A vacuum pump's exhaust leaves its cabinet through the rear panel, where the customer clamps on a KF25 line. Design the piece that passes through.

Measure along its axis from the panel's inner face. The panel is 2 mm steel with a 41 mm hole and four 4.5 mm holes on a 54 mm circle, for M4 screws put in from outside. Inside, a metal bellows hose of 28 x 24 tube size is welded on 35 mm behind that face. Outside, the KF25 flange is 40 across, and its clamp reaches 6 mm back from the sealing face; leave at least 20 mm behind it for fingers. The gas is filtered, at about room pressure, and may be rich in oxygen. The hose outside may tug with 50 N. We build 60 a year.

The piece joins a weld end, a mounting flange and a KF25 face on one axis, so I turn it in one from 304 bar. A welded-on ring would save chips, but at 60 a year it adds a joint that can leak or warp.

The tube is 28 outside and 24 inside, like the hose, for a plain butt weld. It runs from 35 inside to 30 outside. With the clamp reaching 6 back and the panel 2 thick, 22 mm stays free for fingers.

The mounting flange is 66 across and 6 thick and lies against the panel's inner face. The 40 mm KF flange slips through the 41 hole from inside, so hose and bulkhead can be welded first and fitted together. Four M4 threads go right through the 6 mm, over eight turns each, and need no nuts. On their 54 mm circle they carry the tug of the hose into the panel.

The part in OpenSCAD (millimetres):

```openscad
// Exhaust bulkhead.

$fn = 96;

KF = [40, 26.2, 28, 24];  // ISO 2861, KF 25: outside, recess, tube, bore
KF_RIM = 3;
KF_RECESS = 2.5;
KF_SLOPE = 15;
EXHAUST_IN = 35;
EXHAUST_OUT = 30;
EXHAUST_CIRCLE = 54;
EXHAUST_FLANGE = [66, 6];
BOLT_HOLE = 4;
eps = 0.01;

module bolt_circle(d, count) {
    for (k = [0 : count - 1])
        rotate([0, 0, 360 * k / count])
            translate([d / 2, 0, 0])
                children();
}

// A KF flange that looks along +z, with its face at z = 0 and its tube behind it.
module kf_flange(size, length) {
    outside = size[0] / 2;
    recess = size[1] / 2;
    tube = size[2] / 2;
    bore = size[3] / 2;
    neck = KF_RIM + (outside - tube) * tan(KF_SLOPE);

    rotate_extrude()
        polygon([
            [bore, -length],
            [tube, -length],
            [tube, -neck],
            [outside, -KF_RIM],
            [outside, 0],
            [recess, 0],
            [recess, -KF_RECESS],
            [bore, -KF_RECESS]
        ]);
}

root = (KF[2] + KF[3]) / 4;  // halfway into the tube's wall
rim = EXHAUST_FLANGE[0] / 2;
thick = EXHAUST_FLANGE[1];

module bulkhead() {
    difference() {
        union() {
            translate([0, 0, EXHAUST_OUT])
                kf_flange(KF, EXHAUST_OUT + EXHAUST_IN);
            rotate_extrude()
                translate([root, -thick])
                    square([rim - root, thick]);
        }
        bolt_circle(EXHAUST_CIRCLE, 4)
            translate([0, 0, -thick - eps])
                cylinder(d = BOLT_HOLE, h = thick + 2 * eps);
    }
}

bulkhead();
```
